If a child's finger blocks a folding toy robot, a clutch in its gear train has to slip. This part is the clutch's driven half and the pinion of the next stage. Heights are from the middle of the driving wheel.

- It turns on a fixed 2 mm steel pin.
- The nylon wheel's face lies at 2 mm. It has six dogs, 0.8 mm high, with flanks at 30° to the face, between radii 3.6 and 6 mm.
- A spring presses the wheel on with 5 N, rising to about 6.5 N as it backs off. This part stays put.
- The next gear has 50 teeth, module 0.6, 20°, shortened, at 7.4 to 11.4 mm; centre distance 18.05 mm; ratio 5:1.
- A case boss at 13.05 mm takes the thrust.
- Slip torque about 30 N mm, repeatedly.
- 50,000 a year, greased.

Repeated slipping against a nylon wheel calls for a material that slides and wears well, so I mould the part in acetal, with the clutch face and the teeth in one piece.

The flange is 13 mm across and 2.8 mm thick. Six pockets match the wheel's dogs; their 30° ramps turn torque into thrust, which makes the wheel climb out instead of shearing its dogs. Behind the pockets 2 mm remains. They run out through the rim, which keeps the tool simple.

The dogs end inward on flats 3.6 mm from the axis. If the pockets ended there too, with no gap, the dogs' inner corners would run up to 0.15 mm into the pockets' upright walls as the wheel turns and climbs. The clutch would jam instead of slipping at 30 N mm, and a finger could stay trapped. So the pockets begin 3.2 mm from the axis; the 0.4 mm gap covers these 0.15 mm and the play on the pin.

The ratio gives 10 teeth. At slip they carry 30/3 = 10 N, about 21 MPa over the mating gear's 4 mm width. The teeth run from 4.8 to 12 mm and so overlap that gear at both ends.

A 1 mm boss on top ends 0.05 mm short of the case, so the spring's thrust goes into the boss and not into the tooth ends. The bore is a straight 2.1 mm, formed by a ground core pin. The mould parts at the clutch face.

The model, in FreeCAD:

```python
"""Clutch pinion."""

import math

import FreeCAD as App
import Part
from FreeCAD import Vector

RIB_DRAFT = 0.6
LEAD_IN = 0.3
GEAR_BORE = 2.1
FINE = 0.6
PINION = 10
BACKLASH = 0.1
CLUTCH_DOGS, DOG_H, DOG_RAMP = 6, 0.8, 30  # the driving wheel's dogs: count, height, angle of the ramps to the face
CLUTCH_Z = (-3, 2, 12)
POCKET_IN = 3.2  # from the axis to the pockets' inner walls; the dogs begin at 3.6


def tan(degrees):
    return math.tan(math.radians(degrees))


def polar(r, degrees, z):
    return Vector(r * math.cos(math.radians(degrees)), r * math.sin(math.radians(degrees)), z)


def cone(d, z0, z1, draft=RIB_DRAFT):
    """A round post or hole of diameter d at z0; it narrows toward z1 by the draft."""
    return Part.makeCone(d / 2, d / 2 - (z1 - z0) * tan(draft), z1 - z0, Vector(0, 0, z0))


def pin_bore(d, end, mouth):
    """The straight bore of a gear, formed by a ground core pin, and its countersink."""
    bore = Part.makeCylinder(d / 2, end - mouth, Vector(0, 0, mouth))
    return bore.fuse(cone(d + 2 * LEAD_IN, mouth, mouth + 2 * LEAD_IN, 45))


def gear_face(module, teeth, z, turn=0, backlash=BACKLASH):
    """Involute teeth of 20 degrees, one of them at the angle turn."""
    pitch = module * teeth / 2
    base, root, tip = pitch * math.cos(math.radians(20)), pitch - 1.25 * module, pitch + module
    low = max(base, root)
    middle = (2 * low + tip) / 3

    def involute(r):
        return math.degrees(math.tan(math.acos(base / r)) - math.acos(base / r))

    def half(r):
        return 90 / teeth - math.degrees(backlash / 2 / pitch) + involute(pitch) - involute(r)

    edges = []
    for k in range(teeth):
        a = turn + 360 * k / teeth
        following = a + 360 / teeth
        rise = [polar(r, a - half(r), z) for r in (low, middle, tip)]
        fall = [polar(r, a + half(r), z) for r in (tip, middle, low)]
        start, end = polar(root, a + half(low), z), polar(root, following - half(low), z)
        if low > root:
            edges.append(Part.makeLine(polar(root, a - half(low), z), rise[0]))
        edges.append(Part.Arc(*rise).toShape())
        edges.append(Part.makeLine(rise[2], fall[0]))
        edges.append(Part.Arc(*fall).toShape())
        if low > root:
            edges.append(Part.makeLine(fall[2], start))
        edges.append(Part.makeLine(start, end))
    return Part.Face(Part.Wire(edges))


def toothed(module, teeth, z0, z1):
    return gear_face(module, teeth, z0).extrude(Vector(0, 0, z1 - z0))


def clutch_pockets():
    """Room for the wheel's dogs, with a gap at their inner ends, so that their corners turn clear of the walls."""
    foot, top = 0.2 + (DOG_H + 0.2) / tan(DOG_RAMP), CLUTCH_Z[1] + DOG_H
    corners = [(-foot, CLUTCH_Z[1] - 0.2), (foot, CLUTCH_Z[1] - 0.2), (0.2, top), (-0.2, top)]
    points = [Vector(POCKET_IN, y, z) for y, z in corners]
    tooth = Part.Face(Part.makePolygon(points + points[:1])).extrude(Vector(7 - POCKET_IN, 0, 0))
    return [tooth.rotated(Vector(0, 0, 0), Vector(0, 0, 1), 360 * k / CLUTCH_DOGS) for k in range(CLUTCH_DOGS)]


pinion = cone(13, CLUTCH_Z[1], CLUTCH_Z[1] + 2.8)
pinion = pinion.fuse(toothed(FINE, PINION, CLUTCH_Z[1] + 2.8, CLUTCH_Z[2]))
pinion = pinion.fuse(cone(4.2, CLUTCH_Z[2], CLUTCH_Z[2] + 1, 2))
for pocket in clutch_pockets():
    pinion = pinion.cut(pocket)
pinion = pinion.cut(pin_bore(GEAR_BORE, CLUTCH_Z[2] + 1, CLUTCH_Z[1]))

result = pinion.removeSplitter()
Part.show(result)
```
